The white front of a pump housing covers a metal plate, 282 × 417 mm, and forms a recess for syringe and pump behind a clear door; x runs across from the plate's middle and y up from a line 202 mm above its lower edge, and depths count forward from the plate's front. Through it pass a pump foot of 44 × 60 mm at (−27, 160), a dock foot of 16 × 82 at (−42, −73), a 6 mm tongue that slides at x = 72 from y = 55 to 202, 12 mm feet at (43, 5), (72, −30) and (72, −85), and 8 mm door posts at (134, −181) and (134, 172). The door's inside lies at 63 mm, with 4 mm lines passing under it; 20 mm handle rods leave sideways at y = 131, 15 mm behind the plate's front, where a 298 mm wide rear cover begins, and a 26 mm neck rises through the top at x = 92. The door's catch is glued on the rim at (−88, 217.5), with a peg of 2.8 mm in the skin. Four blocks, bonded in the rim's hollow at (±134, −150) and (±134, 90), take M4 screws from behind the plate and hold the front on. It is wiped with alcohol, and 100 are needed a year.

At 100 a year a steel mould of this size does not pay, so the front is pressure formed from PC-ABS over a male tool and routed. The inside lies on the tool, so the faces toward the plate come out true. The wall is 2.6 mm.

The rim stands 52 mm above the recess floor, which puts its crest at 58 mm and leaves 5 mm under the door for the lines. Forming needs slopes: the outer sides draw in by 3 degrees, the recess's two sides by about 8 and its top by 3.

Each window clears its foot by 1 mm all round, so pump, dock and syringe seat on the plate and the skin carries none of their load. The door posts likewise pass through 9 mm holes. The handle rods leave through half-round notches of 23 mm in the rear edge, and a 30 mm notch in the top clears the neck. Because all of these open to the rear, the front goes on straight from ahead. The top notch's inner corners have a radius of 3 mm, since a router cannot cut sharp ones and PC-ABS cracks from them; the round neck still clears them.

The model, in CadQuery:

```python
"""Housing front. Its z = 0 lies on the recess floor, 6 mm ahead of the plate's front."""

import math
import cadquery as cq

SIDES = (-1, 1)
RIM_Z, PARTING = 52, -21
FRONT_ROWS = [(-36, 149.7, -264.7, 237.5, 10, 26, 0), (32, 146.2, -261.2, 234, 10, 26, 3), (RIM_Z, 140, -230, 222, 30, 32, 3.5), (RIM_Z, 128, -219, 213.5, 26, 27, 4.5), (0, 121, -186, 211, 24, 25, 5), (0, 110, -175, 200, 20, 20, 0)]
FRONT_WALL = 2.6
REAR_HALF = 149
HANDLE_V = 131
ROD_D = 20
PUMP_AT = (-27, 160)
HEAD_BOSS = (44, 60)
DOCK_AT = (-42, -73)
DOCK_BOSS = (16, 82)
SYRINGE_AT = cq.Vector(72, 38, 22)
STROKE = (-110, 13)
CRADLE_SCREW_V, CRADLE_BOSS_D = (-30, -85), 12
CLAMP_AT = (43, 5)
DRIVE_AT = cq.Vector(80, 32, -30)
CARRIAGE_Z = 117
CARRIAGE_L = 40
TONGUE_T = 6
TONGUE_H = 24
DOOR_AXIS = cq.Vector(134, 0, 61)
HINGE_V = (-181, 172)
HINGE_POST_D = 8
CATCH_AT = (-88, 217.5)
POST_AT = (-53, 92)
POST_NECK = 26
TONGUE_V = DRIVE_AT.y + CARRIAGE_Z + CARRIAGE_L - TONGUE_H
SLOT_V = (TONGUE_V + STROKE[0] - 3, TONGUE_V + TONGUE_H + STROKE[1] + 3)


def block(x, y, z, radius, edges="|Z"):
    """A box between two x, two y and two z, the selected edges rounded."""
    return (
        cq.Workplane("XY", origin=(x[0], y[0], z[0]))
        .box(x[1] - x[0], y[1] - y[0], z[1] - z[0], centered=False)
        .edges(edges)
        .fillet(radius)
    )


def span(size, middle=0):
    return middle - size / 2, middle + size / 2


def skin(rows, section):
    """A solid lofted through section(*row). A row's last figure blends its crease over that length; its first two give the profile."""
    mix = lambda a, b, t: tuple(p + (q - p) * t for p, q in zip(a, b))
    runs, last = [], rows[0][:-1]
    for before, (*row, blend), after in zip(rows, rows[1:], rows[2:]):
        a, b = (mix(row, other, blend / math.dist(row[:2], other[:2])) for other in (before, after))
        runs += [[last, a], [a, mix(mix(a, b, 0.5), row, 0.5), b]] if blend else [[last, a]]
        last = b
    runs.append([last, rows[-1][:-1]])
    faces = [cq.Face.makeFromWires(section(*row)) for row in (runs[0][0], runs[-1][-1])]
    for run in runs:
        wires = [section(*row) for row in run]
        if abs(run[0][0] - run[-1][0]) < 1e-6:  # a flat ring
            faces.append(cq.Face.makeFromWires(wires[0], [wires[-1]]))
        else:
            faces += cq.Solid.makeLoft(wires, len(run) == 2).faces("not |Z").Faces()
    return cq.Solid.makeSolid(cq.Shell.makeShell(faces))


def front_outline(z, half, low, high, r_low, r_high):
    k = 1 - math.sqrt(0.5)
    a, b = k * r_low, k * r_high
    return (
        cq.Workplane("XY", origin=(0, 0, z))
        .moveTo(-half, low + r_low)
        .threePointArc((-half + a, low + a), (-half + r_low, low))
        .lineTo(half - r_low, low)
        .threePointArc((half - a, low + a), (half, low + r_low))
        .lineTo(half, high - r_high)
        .threePointArc((half - b, high - b), (half - r_high, high))
        .lineTo(-half + r_high, high)
        .threePointArc((-half + b, high - b), (-half, high - r_high))
        .close()
        .val()
    )


def front_body(wall=0):
    """The housing's front with its recess; with a wall, the room behind it."""
    rows = []
    for before, row, after in zip(FRONT_ROWS[:1] + FRONT_ROWS, FRONT_ROWS, FRONT_ROWS[1:] + FRONT_ROWS[-1:]):
        normals = [[cq.Vector(a[0] - b[0], side * (b[k] - a[k]), 0).normalized() for a, b in ((before, row), (row, after)) if a is not b] for k, side in ((1, 1), (2, -1), (3, 1))]
        rise = max(((n[0] + n[-1]).y * wall / (1 + n[0].dot(n[-1])) for n in normals), key=abs)
        half, low, high = (sum(v.x * (wall - v.y * rise) for v in n) / max(sum(v.x**2 for v in n), 1e-9) for n in normals)
        first, final = normals[0][0], normals[0][-1]
        turn = math.atan2(final.cross(first).z, final.dot(first))
        rows.append((row[0] + rise, row[1] + half, row[2] - low, row[3] + high, row[4] + half, row[5] + half, row[6] and max(row[6] + wall * math.tan(turn / 2), 1)))
    return skin(rows, front_outline)


def panel_windows():
    """The feet of pump, dock and syringe pass the skin here and seat on the plate; the tongue slides in the long slot."""
    windows = (
        cq.Workplane("XY", origin=(0, 0, -5))
        .pushPoints([CLAMP_AT, *[(SYRINGE_AT.x, v) for v in CRADLE_SCREW_V]])
        .circle(CRADLE_BOSS_D / 2 + 1)
        .extrude(10)
    )
    for (wide, long), (x, y) in ((HEAD_BOSS, PUMP_AT), (DOCK_BOSS, DOCK_AT)):
        windows = windows.union(block(span(wide + 2, x), span(long + 2, y), (-5, 5), 5))
    return windows.union(block(span(TONGUE_T + 3, SYRINGE_AT.x), SLOT_V, (-5, 5), 3.2))


POST_NOTCH = (POST_NECK + 4, 31)  # wide, deep

front = cq.Workplane(obj=front_body()).cut(cq.Workplane(obj=front_body(FRONT_WALL)))
front = front.cut(cq.Workplane("XY", origin=(0, 0, PARTING - 20)).box(400, 600, 40))
front = front.cut(panel_windows())

# hinge posts and catch in the rim
rim = cq.Workplane("XY", origin=(0, 0, RIM_Z + 1))
front = front.cut(rim.pushPoints([(DOOR_AXIS.x, v) for v in HINGE_V]).circle((HINGE_POST_D + 1) / 2).extrude(-12))
front = front.cut(cq.Workplane("XY", origin=(*CATCH_AT, RIM_Z + 1)).circle(3 / 2).extrude(-5))

# handle rods in the sides
for s in SIDES:
    front = front.cut(cq.Workplane("YZ", origin=(s * (REAR_HALF + 2), HANDLE_V, PARTING)).circle((ROD_D + 3) / 2).extrude(-s * 14))

front = front.cut(block(span(POST_NOTCH[0], POST_AT[1]), (226, 250), (PARTING - 5, PARTING + POST_NOTCH[1]), 3, "|Y"))  # rounded for the router; the rear corners fall behind the skin's edge

result = front
```
